The core carries the blades and bristles of a cleaning robot's brush roller, which turns at 1,300 rpm; a jammed cord puts 0.23 N·m on it.

x runs along the axis, from the robot's centre plane.
- Right end: a drive plug with a 12.58 mm spigot, 7 mm long; its flange takes x 70.6 to 72.6. It is welded to the core by ultrasound, and the weld carries the torque.
- Left end: a 3 mm steel pin with 4 mm of knurl, 3.05 mm across; the bearing's face is at x −66.5.
- Two opposed soft blades are moulded on afterwards, from x −63 to 69.5, each a V that strays 3 mm to either side of the straight. They must not peel off.
- Between them, two V rows of 12 bristle bundles, 11 mm long and 2.34 mm thick, each stapled into its hole. All tips reach radius 18.8 mm.
- Guard bars cross at x −21.5 and 26.5; bundles fan out to 7 mm and must miss them.
- 50,000 a year.

Bundles 11 mm long that reach 18.8 mm must start at about radius 7.7. A plain 19 mm core would hold them by only 1.8 mm. So each bundle stands in a lug that reaches radius 12.2, with a 2.4 mm hole 4.5 mm deep. The rows leave wider gaps at the two guard bars.

The blades sit in grooves 4.4 mm wide, cut down to 7.4 mm from the axis. Four ring grooves join them, so the soft material closes round the core and can't peel.

The core is hollow so that it cools faster and sinks less than a solid bar. Its bore starts at 12.6 mm for the plug and tapers by 0.5° a side so that the mould's slide draws. Under the blade grooves at least 1.1 mm of wall remains. Beside them it is 3.2 mm at the right end and 4.4 mm at the left; such uneven walls can bow the core as it cools, so the first mouldings are measured for straightness. The left end stays solid for 4 mm and grips the pin's knurl.

ABS is moulded to this shape. The bristle holes point in many directions, which would each need a slide, so they are drilled afterwards.

The model, in CadQuery:

```python
"""Roller core. With two V rows of holes for the tufts"""

import math
import cadquery as cq

DRAFT = 0.6  # degrees
SIDES = (1, -1)  # above, below the axis
SHORT_PIN = (3, 10, 4)
CORE_R = 9.5
MOUTH_X = (-69, 74)
CROSSBARS = (-21.5, 26.5)
ROLLER_MID = sum(MOUTH_X) / 2
CORE_X = (-66, 70.6)
BLADE_X, BLADE_SKEW, BLADE_ROOT, BLADE_FOOT = (-63, 69.5), 3, 7.4, 4.4
RING_X, RING_W, RING_R = (-61.2, 67), 2.4, 8.2  # rings round the core lock the blades
TUFT_X, TUFT_TWIST, TUFT_D, TUFT_ROOT = (-57, -47.5, -38, -28.5, -13, -2.7, 7.7, 18, 33.5, 43, 52.5, 62), 0.7, 2.4, 7.7
TUFT_MOUTH, TUFT_LUG = 12.2, (4.4, 6.4)  # the tufts stand in lugs of this radius, width and half height

TUFTS = [(x, row + TUFT_TWIST * (abs(x - ROLLER_MID) - 32)) for row in (0, 180) for x in TUFT_X]  # x, and angle about the roller


def rod(d, x0, x1):
    return cq.Workplane("YZ", origin=(x0, 0, 0)).circle(d / 2).extrude(x1 - x0)


def spun(*points):
    """A section of (x, radius) points, revolved about the roller's axis."""
    return cq.Workplane("XY").polyline(points).close().revolve(360, (0, 0, 0), (1, 0, 0))


def blade_plan(width):
    ends = [(BLADE_X[0], -BLADE_SKEW), (ROLLER_MID, BLADE_SKEW), (BLADE_X[1], -BLADE_SKEW)]
    return [(x, y - width / 2) for x, y in ends] + [(x, y + width / 2) for x, y in ends[::-1]]


def roller_core_blank():
    """Along x, with a lug for each tuft"""
    width, half = TUFT_LUG
    foot = width / 2
    top = foot - half * math.tan(math.radians(DRAFT))

    lugs = cq.Workplane("XZ", origin=(0, 15, 0))
    for x in TUFT_X:
        lugs = lugs.polyline(
            [(x - foot, 0), (x - top, -half), (x + top, -half), (x + foot, 0), (x + top, half), (x - top, half)]
        ).close()
    lugs = lugs.extrude(30).intersect(rod(2 * TUFT_MOUTH, *CORE_X))

    # a land joins the lugs
    land = rod(2 * CORE_R + 0.6, TUFT_X[0], TUFT_X[-1]).intersect(cq.Workplane("XY").box(200, 30, 2 * (half - 0.3)))

    core = rod(2 * CORE_R, *CORE_X).union(lugs).union(land)

    # the bore narrows towards the short pin
    bore_end = CORE_X[0] + 4
    bore_r = 12.6 / 2
    end_r = bore_r - (CORE_X[1] - bore_end) * math.tan(math.radians(0.5))
    core = core.cut(spun((bore_end, 0), (CORE_X[1], 0), (CORE_X[1], bore_r), (bore_end, end_r)))
    core = core.cut(rod(SHORT_PIN[0], CORE_X[0], bore_end))

    # what the blades fill in the core: a V of groove above and below, and four rings that join them
    groove = (
        cq.Workplane("XY", origin=(0, 0, BLADE_ROOT))
        .polyline(blade_plan(BLADE_FOOT))
        .close()
        .extrude(CORE_R + 1 - BLADE_ROOT)
    )
    for way in SIDES:
        core = core.cut(groove.rotate((0, 0, 0), (1, 0, 0), 90 - 90 * way))
    for x in (RING_X[0], *CROSSBARS, RING_X[1]):
        core = core.cut(
            spun(
                (x - RING_W / 2 + 0.3, RING_R),
                (x + RING_W / 2 - 0.3, RING_R),
                (x + RING_W / 2, CORE_R + 1),
                (x - RING_W / 2, CORE_R + 1),
            )
        )
    return core


# A blind hole with its 118 degree point, along y
drill = (
    cq.Workplane("XY")
    .polyline(
        [(0, TUFT_ROOT - 0.3 * TUFT_D), (TUFT_D / 2, TUFT_ROOT), (TUFT_D / 2, TUFT_MOUTH + 1), (0, TUFT_MOUTH + 1)]
    )
    .close()
    .revolve(360, (0, 0, 0), (0, 1, 0))
)

core = roller_core_blank()
for x, angle in TUFTS:
    core = core.cut(drill.rotate((0, 0, 0), (1, 0, 0), angle).translate((x, 0, 0)))

result = core
```
